- Carries the two main wheels of an 80 g model aeroplane and softens its landings. The buyer pushes it in without tools.
- Datum: centre line, at the mouth of a socket under the belly. x forward, z up.
- Socket: a slot 12.2 mm wide, 1.1 mm high and 9 mm deep, running aft; a sprung catch in its floor snaps in ahead of whatever crosses its rear end.
- Wheels: 1.2 mm bore, 4.6 mm long in the hub, 100 mm apart, axles 36 mm below the slot and 2 mm ahead of its mouth.
- Each wheel needs 0.4 mm of end play and is kept on by a push-on cap with a 0.95 mm bore, 2.3 mm deep.
- Landing at 0.5 m/s: 1.5 N up at each wheel; no lasting bend.
- Wet grass. 50,000 a year.

One bent wire can be socket tongue, spring and axles at once, so I use a single length of 1 mm stainless 301 spring wire. It fits the wheel and cap bores as it is, and wet grass does it no harm.

The legs slope outward so that they work as springs. At 1.5 N the moment near the socket is 1.5 × 44 = 66 N·mm, or 670 MPa, which hard wire bears. Each wheel rises 5.5 mm by bending alone. Both together store 8 mJ of the 10 mJ landing, and twist in the tongue takes up more. A 0.8 mm wire would see 1,300 MPa.

The middle is a flat U whose crossbar goes behind the catch. Its legs splay by 0.45 mm each, so the slot squeezes them and stops rattling.

At the bottom each leg turns upright for 10.5 mm, corner to corner, and then outward into a straight axle, whose end meets the floor of the cap. All eight bends have one radius, 2 mm, so one bending tool makes them.

The model, in OpenSCAD:

```openscad
// Main gear. Axes run as in the brief, but the middle of the socket's mouth lies at x = 7, z = 46.3.

$fn = 96;

WIRE_D = 1;
WIRE_R = 2;
BOSS_IN = 3.2;  // from a wheel's middle toward its leg
BOSS_OUT = 1.4;  // and toward its cap
WHEEL_PLAY = 0.4;
CAP_GRIP = 2.3;
MAIN_X = 9;
MAIN_Z = 10;
LEG_Y = 44.5;
KNEE_Z = 20.5;
GEAR_TONGUE_X = -1.5;
GEAR_TONGUE_Y = 6;
GEAR_TONGUE_Z = 46.3;
SPLAY = 0.45;  // the springy legs of the tongue open by so much, and their slot squeezes them parallel
MAIN_WHEEL_Y = LEG_Y + WIRE_R + WHEEL_PLAY / 2 + BOSS_IN;

AXLE_END = BOSS_OUT + WHEEL_PLAY / 2 + CAP_GRIP;  // from a wheel's middle
MAIN_GEAR_HALF = [
    [GEAR_TONGUE_X, GEAR_TONGUE_Y - SPLAY, GEAR_TONGUE_Z],
    [MAIN_X, GEAR_TONGUE_Y, GEAR_TONGUE_Z],
    [MAIN_X, LEG_Y, KNEE_Z],
    [MAIN_X, LEG_Y, MAIN_Z],
    [MAIN_X, MAIN_WHEEL_Y + AXLE_END, MAIN_Z]
];
MAIN_GEAR = concat(
    [for (i = [len(MAIN_GEAR_HALF) - 1 : -1 : 0])
        let (p = MAIN_GEAR_HALF[i]) [p[0], -p[1], p[2]]],
    MAIN_GEAR_HALF
);

function unit(v) = v / norm(v);

// Points and directions along the rounded corner p between a and b
function bend(a, p, b, radius) =
    let (
        d = unit(p - a),
        e = unit(b - p),
        turn = acos(d * e),
        inward = unit(e - (d * e) * d),
        start = p - radius * tan(turn / 2) * d,
        steps = ceil($fn * turn / 360)
    )
    [for (i = [0 : steps])
        let (s = turn * i / steps)
        [start + radius * (sin(s) * d + (1 - cos(s)) * inward),
         cos(s) * d + sin(s) * inward]];

function wire_path(corners, radius) =
    let (last = len(corners) - 1)
    concat(
        [[corners[0], unit(corners[1] - corners[0])]],
        [for (i = [1 : last - 1])
            each bend(corners[i - 1], corners[i], corners[i + 1], radius)],
        [[corners[last], unit(corners[last] - corners[last - 1])]]
    );

// The circle of the wire around one point of its path;
// side must never run parallel to the path
function wire_ring(station, d, side) =
    let (
        t = station[1],
        u = unit(side - (side * t) * t),
        v = cross(t, u)
    )
    [for (j = [0 : $fn - 1])
        let (a = 360 * j / $fn)
        station[0] + d / 2 * (cos(a) * u + sin(a) * v)];

module wire(path, d, side) {
    n = $fn;
    last = len(path) - 1;
    polyhedron(
        points = [for (station = path) each wire_ring(station, d, side)],
        faces = concat(
            [[for (j = [0 : n - 1]) j]],
            [for (i = [0 : last - 1], j = [0 : n - 1])
                let (k = (j + 1) % n)
                each [
                    [i * n + j, (i + 1) * n + j, (i + 1) * n + k],
                    [i * n + j, (i + 1) * n + k, i * n + k]
                ]],
            [[for (j = [n - 1 : -1 : 0]) last * n + j]]
        ),
        convexity = 6
    );
}

module main_gear() {
    wire(wire_path(MAIN_GEAR, WIRE_R), WIRE_D, [1, 0, 1]);
}

main_gear();
```
